An equipment deck is screwed to a ledge inside a welded aluminium barrel. You have one half of that ledge.

Datum is the barrel's axis and the deck's front face. The barrel's inside radius is 1245 mm, and its skin is 5 mm thick. The deck reaches out to 1141 mm, with 24 clearance holes for M8 in the full circle, on a 1122.5 mm radius, spaced 15 degrees and starting 7.5 degrees from the joint line. Ribs on the deck's front reach out to a 1090 mm radius and must pass inside the ledge.

At the joint between the halves a 25 mm square coolant pipe runs lengthwise, centred at a 1206 mm radius, and needs room for welding.

At launch the loaded deck pulls away from the ledge with 45 kN in all. Four a year.

The ledge is flat, so it is cut by laser from 12 mm aluminium 5052, which welds well to the barrel. Two halves nest on a sheet far better than a full ring.

The outer radius is 1244.9 mm, close enough to weld. The inner is 1100, so the deck's ribs pass with 10 mm to spare. Each half stops 45 mm short of the joint line. That leaves a 90 mm way for the coolant pipe and a torch.

Twelve M8 threads go straight into the plate, as nuts could not be reached. Each screw pulls with 45 / 24 = 1.9 kN.

The pull acts 122 mm inside the skin, and the weld is 7640 mm long in all: 5.9 N/mm × 122 mm bends the plate with about 30 MPa at the weld. Welded 5052 is allowed about 90, and the margin helps against sag.

The 5 mm skin is the weak spot. Alone, it would take half of that moment on each side of the ledge, 360 N mm on each millimetre, which bends it with about 86 MPa on average. The screws stand 294 mm apart, so behind each of them it is more: the ledge's root takes about half a screw's pull there, 940 N mm on each millimetre instead of 720, and the skin would bend with 113 MPa. So each half has 5 mm straps of 5052 in the corner on both sides of the ledge, which lie on the skin and reach 60 mm along it. Two layers of skin and two of strap then share the moment, with about 43 MPa on average and 56 behind a screw.

Each strap's edge at the ledge is bevelled and stands 3 mm off it, so that one weld joins ledge, skin and strap. The other edge is welded to the skin. The model shows ledge and straps in one piece, as welded. The straps add 5 kg to each half.

The straps leave 60 mm free at each of the barrel's stringers, which stand halfway between two screws and stiffen the skin themselves. On the deck's side they also leave 680 mm free in the middle. A wing drive's mount stands on the ledge there, and beside it a seat for the folded wing's ties, on opposite sides in the two halves. Only three layers share the moment there, with 75 MPa behind a screw, which is still under the 90.

The part in build123d (millimetres):

```python
"""Deck frame: one half of the ledge, with its straps. z = 0 is the ledge's front face, and the deck's front face lies on z = 12; the joint line is y = 0."""

import math
from build123d import *

PLATE_T = 12  # this ledge's thickness
BARREL_R = 1250
SKIN_T = 5
INSIDE_R = BARREL_R - SKIN_T
TANK_DECK_T = 20  # thickness of another deck's ledge, not used here
FRAME_TS, FRAME_INS = (PLATE_T, TANK_DECK_T, PLATE_T), (1100, 1150, 1195)
DECK_LAP = 41
DECK_SCREWS = (12, 24, 12)
MANIFOLD_WAY = 90
STRAP_T, STRAP_W = 5, 60  # they lie on the skin, on both sides of the ledge, and share its bending
STRINGER_WAY, MOUNT_WAY = (40, 60), (680, 120)  # gaps in the straps; the second also clears the seat for the wing's ties, on either side of the mount


def sin(a):
    return math.sin(math.radians(a))


def cos(a):
    return math.cos(math.radians(a))


def circle(r, n, z=0, start=0):
    return [Pos(r * cos(start + 360 * k / n), r * sin(start + 360 * k / n), z) for k in range(n)]


def spots(places, d):
    """Holes in the open sketch."""
    with Locations(*[(p.position.X, p.position.Y) for p in places]):
        Circle(d / 2, mode=Mode.SUBTRACT)


def half_plate(r0, r1, t, edge, *cuts):
    """The part of a disc or ring beyond y = edge; cuts: (places, diameter), or (places, (length, width)) for slots."""
    with BuildPart() as plate:
        with BuildSketch():
            Circle(r1)
            if r0:
                Circle(r0, mode=Mode.SUBTRACT)
            with Locations((0, edge)):
                Rectangle(3 * r1, 2 * r1, align=(Align.CENTER, Align.MAX), mode=Mode.SUBTRACT)
            for places, size in cuts:
                if isinstance(size, tuple):
                    with Locations(*places):
                        Rectangle(*size, mode=Mode.SUBTRACT)
                else:
                    spots(places, size)
        extrude(amount=t)
    return plate.part


def deck_bolts(k):
    """The screws in one half of ledge k, of the barrel's three; this one is 0."""
    return circle(FRAME_INS[k] + DECK_LAP / 2 + 2, 2 * DECK_SCREWS[k], 0, 90 / DECK_SCREWS[k])[: DECK_SCREWS[k]]


def straps(*gaps):
    """The straps on one side of the ledge, from z = 0 up."""
    return half_plate(INSIDE_R - 0.1 - STRAP_T, INSIDE_R - 0.1, STRAP_W, MANIFOLD_WAY / 2, *gaps)


k = 0
stringers = ([Rot(0, 0, az) * Pos(INSIDE_R) for az in (45, 135)], STRINGER_WAY)
mount = ([Pos(0, INSIDE_R)], MOUNT_WAY)

with BuildPart() as frame:
    add(half_plate(FRAME_INS[k], INSIDE_R - 0.1, FRAME_TS[k], MANIFOLD_WAY / 2 if k < 2 else 0.05, (deck_bolts(k), 8)))
    add(Pos(0, 0, -STRAP_W) * straps(stringers))
    add(Pos(0, 0, FRAME_TS[k]) * straps(stringers, mount))

result = frame.part
```
